Behind a rowing machine's fan guard, the right-hand side of the strap drum and its belt needs an enclosure. The datum is the fan's axle at the machine's middle plane, x to the rear and z up. The drum turns at x 259.5 with parts up to 62 mm in radius, and its axle ends 70 mm out. A steel plate, outer face 55 mm out, has M4 threads at (102, -85), (161, -85) and (355, -39). A beam 15 mm wide and 30 mm deep lies on that face from (197, 55) to (338, 3), and so reaches 70 mm out. A frame tube, 50 mm deep, bounds the part in front: it rises rearward at 42 degrees and turns forward through 90 degrees at a radius of 75 mm, with the corner of its middle line at (209, 83). The fan sweeps a radius of 190 mm up to 19 mm out. A leg 60 mm wide and 30 mm deep, centred on the middle plane, slopes down and rearward at 60 degrees from (349, -29). A matching cover meets this one at the middle plane. 20,000 a year.

The cover carries no load but is handled and seen, so it is a thin shell: HIPS, injection moulded, with 2.5 mm walls.

It is a long hood with a round end, 98.5 mm in radius at the middle plane and drawn in toward its side, which gives the mould its draft. The side stands 74 mm out, so its inner face clears the axle's end and the beam by 1.5 mm.

The screws must pull against steel, not bend the shell. Each sits in a well that reaches in to the plate, with a 2.5 mm floor under the head. The wells are 9 mm wide at the floor, for an 8 mm head.

The front edge follows the frame tube with 1 to 1.5 mm of clearance. The lower edge is notched for the fan's sweep, and the rear for the leg, 31 mm deep from the middle plane. A panel raised by 1.5 mm runs over the top.

CAD program (FreeCAD, mm):

```python
"""Right cover: the left one, mirrored.

The origin is the brief's datum and x runs to the rear, but here y is up, and the cover stands out toward -z.
"""

from math import cos, radians, tan

import FreeCAD as App
import Part
from FreeCAD import Vector

WALL, DRAFT = 2.5, 1  # mouldings
SCREW_HOLE = 4.6
WELL = 9
LOOP_DEEP = 50
LOOP_WIDE = 25
LOOP_Y = 67.5
LOOP_BEND = 75
LOOP_LEAN = 42
LOOP_AT = (159, 139)
INSIDE = LOOP_Y - LOOP_WIDE / 2
LEG = (60, 30, 2)
LEG_ANGLE = 60
LEG_TOP = 173
PIVOT_AT = (436, -179)
HOOD_R, HOOD_SHOULDER, HOOD_SIDE, HOOD_LONG = 98.5, (96, 58), (80, 74), 283
TONGUE_FROM, TONGUE_HALF, TONGUE_END, TONGUE_HIGH, COVER_SCREWS = 232, 44, 20, 1.5, [(102, -85), (161, -85), (355, -39)]
FAN_FRONT = 38
SLOPE = App.Placement(
    Vector(LOOP_AT[0], 0, LOOP_AT[1]), App.Rotation(Vector(0, 1, 0), 90 - LOOP_LEAN)
) * App.Placement(Vector(0, 0, 0), App.Rotation(Vector(0, 0, 1), 90))
STRUT = App.Placement(Vector(PIVOT_AT[0], 0, PIVOT_AT[1]), App.Rotation(Vector(0, 1, 0), LEG_ANGLE))


def on_slope(up, off, z):
    """A place up the frame tube's upper straight and square off it, as the cover's x and y."""
    p = SLOPE.multVec(Vector(0, up, off))
    return Vector(p.x, p.z, z)


def polygon(points):
    return Part.makePolygon([*points, points[0]])


def turned(profile):
    face = Part.Face(polygon([Vector(r, 0, z) for r, z in profile]))
    return face.revolve(Vector(0, 0, 0), Vector(0, 0, 1), 360)


def peg(d, start, end, draft=DRAFT):
    """A drafted boss or core pin, d across at its end."""
    return turned([(0, start), (d / 2 + abs(end - start) * tan(radians(draft)), start), (d / 2, end), (0, end)])


def hood(wall=0):
    """The long hood from the fan's hub to the drum, or the room in it."""
    profile = [
        (0, 0),
        (HOOD_R - wall, 0),
        (HOOD_SHOULDER[0] - wall, HOOD_SHOULDER[1] - 0.4 * wall),
        (HOOD_SIDE[0] - 0.4 * wall, HOOD_SIDE[1] - wall),
        (0, HOOD_SIDE[1] - wall),
    ]
    section = [*profile[1:-1], *[(-r, z) for r, z in profile[-2:0:-1]]]
    drum_end = Part.Face(polygon([Vector(HOOD_LONG, -r, z) for r, z in profile])).revolve(
        Vector(HOOD_LONG, 0, 0), Vector(0, 0, 1), 180
    )
    straight = Part.Face(polygon([Vector(0, y, z) for y, z in section])).extrude(Vector(HOOD_LONG, 0, 0))
    return straight.fuse(drum_end).removeSplitter()


def well(floor, top):
    """A drafted well for a screw's head, with the hole through its floor."""
    return turned([
        (0, floor - WALL - 1),
        (SCREW_HOLE / 2, floor - WALL - 1),
        (SCREW_HOLE / 2, floor),
        (WELL / 2, floor),
        (WELL / 2 + (top - floor) * tan(radians(DRAFT)), top),
        (0, top),
    ])


def front_outline(z, grow):
    """The frame tube's outline with its clearance, z out from the middle plane, with its bend rounded."""
    edge = LOOP_DEEP / 2 + 1
    r = LOOP_BEND + edge + 1 + grow
    up, off = -LOOP_BEND - edge - grow, edge + grow
    mid = r * (1 - cos(radians(45)))
    start = on_slope(up, -400, z)
    bend_start = on_slope(up, off - r, z)
    bend_mid = on_slope(up + mid, off - mid, z)
    bend_end = on_slope(up + r, off, z)
    far = on_slope(200, off, z)
    end = on_slope(200, -400, z)
    return Part.Wire([
        Part.LineSegment(start, bend_start).toShape(),
        Part.Arc(bend_start, bend_mid, bend_end).toShape(),
        Part.LineSegment(bend_end, far).toShape(),
        Part.LineSegment(far, end).toShape(),
        Part.LineSegment(end, start).toShape(),
    ])


def drafted_notch(place, x0, x1, z0, z1, deep):
    """A rectangle in the place's x and z, drafted inward as it goes out from the middle plane."""
    outlines = []
    for height in (0, deep):
        inset = height * tan(radians(DRAFT))
        corners = [
            place.multVec(Vector(x, 0, z))
            for x, z in (
                (x0 + inset, z0 + inset),
                (x1 - inset, z0 + inset),
                (x1 - inset, z1 - inset),
                (x0 + inset, z1 - inset),
            )
        ]
        outlines.append(polygon([Vector(p.x, p.z, height) for p in corners]))
    return Part.makeLoft(outlines, True, True)


def cover_notches():
    """For the fan below, within the fan guard's outline, and for the leg behind.

    The fan reaches 38 mm out on the left, and both covers are notched for that.
    """
    fan = drafted_notch(App.Placement(), 0, 172, -110, -80, FAN_FRONT + 6)
    half = LEG[1] / 2 + 1.5
    leg = drafted_notch(STRUT, -LEG_TOP, -100, -half, half, LEG[0] / 2 + 1)
    return fan, leg


def make_left_cover():
    top = HOOD_SIDE[1] + 1
    front = Part.makeLoft(
        [front_outline(top, 0.5), front_outline(-1, 0.5 - (top + 1) * tan(radians(0.5)))], True, True
    )

    # the raised panel over the top
    panel = Part.Face(polygon([
        Vector(TONGUE_FROM, TONGUE_END, -TONGUE_HALF),
        Vector(TONGUE_FROM, 120, -TONGUE_HALF - 2),
        Vector(TONGUE_FROM, 120, TONGUE_HALF + 2),
        Vector(TONGUE_FROM, TONGUE_END, TONGUE_HALF),
    ])).extrude(Vector(200, 0, 0))
    corners = [
        e for e in panel.Edges
        if e.Length > 199 and all(abs(v.Y - TONGUE_END) < 0.001 for v in e.Vertexes)
        and abs(e.Vertexes[0].X - e.Vertexes[-1].X) > 1
    ]
    tongue = panel.makeFillet(TONGUE_HALF - 1, corners).common(hood(-TONGUE_HIGH))

    cover = hood().fuse(tongue).removeSplitter().cut(hood(WALL)).cut(front)
    for notch in cover_notches():
        cover = cover.cut(notch)

    room = hood(WALL / 2)
    for x, y in COVER_SCREWS:
        cover = cover.fuse(peg(WELL + 4.4, top, INSIDE).translated(Vector(x, y, 0)).common(room))
    for x, y in COVER_SCREWS:
        cover = cover.cut(well(INSIDE + WALL, top).translated(Vector(x, y, 0)))
    return cover.removeSplitter()


result = make_left_cover().mirror(Vector(0, 0, 0), Vector(0, 0, 1))
Part.show(result)
```
